The lower half of a motor's power connector box stands on the housing and takes the hood that carries the plug. Origin on the housing's top, x toward the drive end. The housing offers a flat 71 mm wide, a 38 mm window for the leads at x = -6, M5 threads at (±22, ±20), and a bare pad at (-6, 24.5) on which a 10 mm earth lug must lie directly. The hood's outline is 78 x 72, from x = -43 to 35. It meets the base on a 38° slope that starts 6.5 mm up at the rear, and its M4 screws stand upright at x = -19 and 7, y = ±32.3. The hood's tongue, 46 mm wide, hangs inside the base's rear wall, down to 5.6 mm above the housing, and keeps the hood from sliding down the slope. Both joints have 1.5 mm rubber gaskets and must keep out coolant spray. Yearly need: 3,000.

Thin walls, bosses and a sloping rim, 3,000 times a year, call for pressure die casting in A380. The die parts on the slope itself, so the walls, about 3.5 mm thick, draft freely both ways.

Both gaskets need a fixed squeeze, so metal meets metal beside each. Underneath, a land inside the gasket rests on the housing and holds a gap of 1.2 mm. On the slope, four pads of 8.4 x 5.4 mm at the hood's screws do the same, and the screws clamp through them.

The floor's window has a bay at one side, through which the earth lug reaches the bare housing instead of painted casting. Inside, the wall steps round four bosses tapped M4, each with a small level spot where the drill starts, since it would wander on a 38° face.

The model, in CadQuery:

```python
"""Connector base."""

import cadquery as cq
from math import copysign, cos, radians, sqrt, tan

WINDOW_X, WINDOW_D = -6, 38  # way of the leads into the box
BASE_SCREW = (22, 20)  # along and across in the box
EARTH_SCREW = (WINDOW_X, 24.5)
EARTH_PAD_W = 12
HOOD_TAP = (4, 3.3, 9.5, 12)
CLEARANCE = {2.5: 2.9, 5: 5.5, 8: 9}
DRILL_POINT = 140
BOX_FRONT, BOX_REAR, BOX_HALF, BOX_TOP = 35, -43, 36, 70
BOX_CORNER = 6
BOX_CORNER_R = 2
BASE_LEAN = 0.7  # each outer wall is this much further in at the foot
JOINT_SLOPE, JOINT_Z = 38, 6.5  # hood and base part on a slope
BOX_WALL = 3.5
FLOOR_TOP = 4.2
GASKET_GAP = 1.2
LAND_INSET = 5  # inside its gasket the base lies on the housing, metal on metal
STOP_PAD = (8.4, 5.4, 2)  # the hood lies on four of these: length, width, corner
HOOD_SCREWS, HOOD_SCREW_Y = (-19, 7), 32.3
HOOD_BOSS_R = 5.6
HOOD_SPOT_D = 5


def outline(points, z=0):
    """A polygon; the third number rounds that corner."""
    polygon = cq.Wire.makePolygon([cq.Vector(x, y, z) for x, y, _ in points], close=True)
    face = cq.Face.makeFromWires(polygon)
    for radius in sorted({p[2] for p in points}):
        corners = [cq.Vector(x, y, z) for x, y, r in points if r == radius]
        face = face.fillet2D(radius, [v for v in face.Vertices() if any((v.Center() - c).Length < 1e-4 for c in corners)])
    return face.outerWire()


def four(x, y):
    return [(x, y), (-x, y), (-x, -y), (x, -y)]


def tapped_hole(thread, drill, thread_depth, drill_depth):
    """What drill and tap take away, down from z = 0."""
    point = drill / 2 / tan(radians(DRILL_POINT / 2))
    return (
        cq.Workplane("XZ")
        .polyline([(0, 0), (thread / 2, 0), (thread / 2, -thread_depth), (drill / 2, -thread_depth), (drill / 2, -drill_depth), (0, -drill_depth - point)])
        .close()
        .revolve(360, (0, 0, 0), (0, 1, 0))
    )


SLOPE = tan(radians(JOINT_SLOPE))
JOINT = cq.Plane(origin=(0, 0, JOINT_Z - BOX_REAR * SLOPE), xDir=(1, 0, SLOPE), normal=(-SLOPE, 0, 1))
STRETCH = 1 / cos(radians(JOINT_SLOPE))
HOOD_HOLES = [(x, side * HOOD_SCREW_Y) for x in HOOD_SCREWS for side in (1, -1)]
STOP_PADS = [(x, y + copysign(0.5, y)) for x, y in HOOD_HOLES]


def spot_height(x):
    """The flat that a tapped hole in the base starts from."""
    return JOINT.origin.z + (x - HOOD_SPOT_D / 2) * SLOPE - GASKET_GAP * STRETCH - 0.2


def above_base(thickness):
    """A wide slab that lies on the sloping top of the base."""
    return cq.Workplane(JOINT).workplane(offset=-GASKET_GAP).rect(300, 300).extrude(thickness)


def box_plan(inset=0, z=0):
    """The box seen from above."""
    front, rear, half = BOX_FRONT - inset, BOX_REAR + inset, BOX_HALF - inset
    side = [(rear, half - BOX_CORNER, BOX_CORNER_R), (rear + BOX_CORNER, half, BOX_CORNER_R), (front, half, BOX_CORNER_R)]
    return outline([(x, -y, r) for x, y, r in side] + side[::-1], z)


def base_room(inset, z=0):
    """The inside of the base, which steps round the four screw bosses."""
    front, rear, half = BOX_FRONT - inset, BOX_REAR + inset, BOX_HALF - inset
    boss = HOOD_SCREW_Y - HOOD_BOSS_R - inset + BOX_WALL
    side = [(rear, half - BOX_CORNER, 2), (rear + BOX_CORNER, half, 2)]
    for x in HOOD_SCREWS:
        side += [(x - HOOD_BOSS_R - 3, half, 2), (x - HOOD_BOSS_R + 1.5, boss, 3), (x + HOOD_BOSS_R - 1.5, boss, 3), (x + HOOD_BOSS_R + 3, half, 2)]
    side.append((front, half, 2))
    return outline([(x, -y, r) for x, y, r in side] + side[::-1], z)


def stop_pads():
    """They stand up through the hood's gasket, so that the screws clamp through metal."""
    length, width, corner = STOP_PAD
    return (
        cq.Workplane("XY", origin=(0, 0, FLOOR_TOP))
        .pushPoints(STOP_PADS)
        .rect(length, width)
        .extrude(BOX_TOP)
        .edges("|Z")
        .fillet(corner)
        .intersect(above_base(GASKET_GAP))
    )


def base_opening():
    """The window in the base's floor, with a bay in which the earth lug lies on the housing."""
    window_r = WINDOW_D / 2 - 0.3
    bay_r = EARTH_PAD_W / 2 - 0.6
    corner_r = 2  # where the bay runs into the window
    corner_x = bay_r + corner_r
    corner_y = sqrt((window_r + corner_r) ** 2 - corner_x**2)
    share = window_r / (window_r + corner_r)
    x, y = EARTH_SCREW
    return (
        cq.Workplane("XY", origin=(WINDOW_X, 0, 0))
        .moveTo(bay_r, corner_y)
        .lineTo(bay_r, y)
        .threePointArc((0, y + bay_r), (-bay_r, y))
        .lineTo(-bay_r, corner_y)
        .tangentArcPoint((-corner_x * share, corner_y * share), relative=False)
        .threePointArc((0, -window_r), (corner_x * share, corner_y * share))
        .tangentArcPoint((bay_r, corner_y), relative=False)
        .close()
        .extrude(FLOOR_TOP, taper=-4)
    )


def connector_base_casting():
    outside = cq.Solid.makeLoft([box_plan(BASE_LEAN, GASKET_GAP), box_plan(-0.3, BOX_TOP)], True)
    room = cq.Solid.makeLoft([base_room(BOX_WALL + BASE_LEAN + 0.3, FLOOR_TOP), base_room(BOX_WALL - 0.8, BOX_TOP)], True)
    land = cq.Workplane().add(box_plan(LAND_INSET)).toPending().extrude(GASKET_GAP)
    return (
        cq.Workplane(obj=outside)
        .cut(cq.Workplane(obj=room))
        .faces("|Z")
        .faces(">Z[1]")
        .edges()
        .fillet(0.7)
        .cut(above_base(150))
        .union(stop_pads())
        .union(land)
        .cut(base_opening())
    )


base = connector_base_casting().cut(
    cq.Workplane().pushPoints(four(*BASE_SCREW)).circle(CLEARANCE[5] / 2).extrude(FLOOR_TOP)
)
spot = cq.Workplane().circle(HOOD_SPOT_D / 2).extrude(10)
for x, y in HOOD_HOLES:
    place = (x, y, spot_height(x))
    base = base.cut(spot.translate(place)).cut(tapped_hole(*HOOD_TAP).translate(place))

result = base
```
